- Job: show whether anyone has undone the clamp nut that holds a turbocharger's turbine housing. It goes on after the nut is tightened and must not come off without leaving a trace.
- Nut: M6 hexagon, 10 mm across flats, 6 mm high. Datum is the nut's seat; the clip may start 1 mm above it.
- The M6 bolt runs on to 20 mm above the seat, so the clip must be open at the top.
- A sealing wire of up to 1.5 mm must thread through it.
- The clamp's strap runs close by on one side of the nut: 1 mm above the seat it is 7.8 mm from the bolt's axis, and it leans away by 0.7 mm for each mm of height. The outward side is free.
- Fitted by hand tool, with no screw or glue.
- Surroundings: beside a housing at up to 700 °C, with road salt.
- 20,000 a year.

The clip has to grip a plain hexagon for good and carry a wire, in heat and salt. I choose stainless 316, metal injection moulded: hexagon, ribs, cup and lug come out of one mould, and only the wire hole is drilled.

The hexagon is 10.2 mm across flats, so it slides over the nut with 0.1 mm a side. Three ribs on alternate flats stand 0.3 mm inward. Each overlaps the nut by 0.2 mm and is crushed as the clip is pressed on, which centres and holds it.

The body is 17 mm across and 6 mm high. Its lower half holds the hexagon. The upper half is hollowed to a wall of about 1.4 mm, which keeps the sections even for sintering and leaves the bolt free.

A lug on one side reaches 12 mm from the centre, to be turned away from the strap. A 1.6 mm hole through its 1.5 mm outer wall lets the wire into the hollow and out at the top. The ribs hold by friction alone, so the clip could be levered off and pressed back on without a trace. The wire must therefore go on round the clamp's strap, be drawn tight and be closed with a crimped seal; the clip then cannot be lifted off unless the wire is cut. Wire and seal must be stainless steel too, since a lead or plastic seal would melt beside this housing.

At 1 mm above the seat, a body with a plain lower edge, 8.5 mm from the axis, would run 0.7 mm into the strap. That edge therefore has a chamfer 1.5 mm wide and 2 mm high, all round the body except at the lug, since the nut may stop at any angle. This clears the strap by 0.6 mm and leaves 1.1 mm of wall at the hexagon's corners.

CAD program (FreeCAD, mm):

```python
"""Tamper clip. z = 0 is its lower face, 1 mm above the nut's seat."""

import FreeCAD as App
import Part
from FreeCAD import Vector
from math import cos, radians, sin, tan

CLIP_H, CLIP_OUT, CLIP_AF, CLIP_RIB = 6, 8.5, 10.2, 0.3
CLIP_CHAMFER = (1.5, 2)  # width and height; keeps the lower edge off the clamp's strap
CLIP_HOLE_AT, CLIP_HOLE_D, CLIP_HOLE_DEPTH = Vector(0, -CLIP_OUT - 3.5, 4.2), 1.6, 2.5  # for a sealing wire
DRAFT = tan(radians(1))


def rectangle(width, depth, y, z):
    x, d = width / 2, depth / 2
    corners = [(-x, y - d), (x, y - d), (x, y + d), (-x, y + d), (-x, y - d)]
    return Part.makePolygon([Vector(cx, cy, z) for cx, cy in corners])


def polygon_prism(sides, diameter, x=0):
    angles = [radians(360 * (i % sides) / sides) for i in range(sides + 1)]
    points = [Vector(x + diameter / 2 * cos(a), diameter / 2 * sin(a), 0) for a in angles]
    return Part.Face(Part.makePolygon(points)).extrude(Vector(0, 0, CLIP_H))


def clip_moulding():
    wide, high = CLIP_CHAMFER
    clip = Part.makeCone(CLIP_OUT - wide, CLIP_OUT, high)
    upper = Part.makeCone(CLIP_OUT, CLIP_OUT - 0.1, CLIP_H - high, Vector(0, 0, high))
    tab_y = -CLIP_OUT + 0.5
    corner = 0.5
    # 9 x 8 at the bottom; reaches in past the chamfer
    tab = Part.makeLoft(
        [
            rectangle(9 - 2 * corner, 8 - 2 * corner, tab_y, 0).makeOffset2D(corner),
            rectangle(9 - 2 * corner, 8 - 2 * corner, tab_y, CLIP_H).makeOffset2D(corner - CLIP_H * DRAFT),
        ],
        True,
        True,
    )
    clip = clip.multiFuse([upper, tab]).removeSplitter()

    depth = CLIP_H / 2
    inset = depth * DRAFT
    floor = CLIP_H - depth
    clip = clip.cut(Part.makeCone(CLIP_OUT - 1.4 - inset, CLIP_OUT - 1.4, depth, Vector(0, 0, floor)))
    pocket = Part.makeLoft(
        [rectangle(6.2 - 2 * inset, 5 - 2 * inset, tab_y, floor), rectangle(6.2, 5, tab_y, CLIP_H)],
        True,
        True,
    )
    clip = clip.cut(pocket)

    rib = polygon_prism(4, 2 * CLIP_RIB, CLIP_AF / 2)
    ribs = [rib.rotated(Vector(), Vector(0, 0, 1), a) for a in (30, 150, 270)]  # ribs that the nut crushes
    nut = polygon_prism(6, CLIP_AF / cos(radians(30))).cut(ribs)
    return clip.cut(nut)


hole = Part.makeCylinder(CLIP_HOLE_D / 2, CLIP_HOLE_DEPTH, CLIP_HOLE_AT, Vector(0, 1, 0))

result = clip_moulding().cut(hole).removeSplitter()
Part.show(result)
```
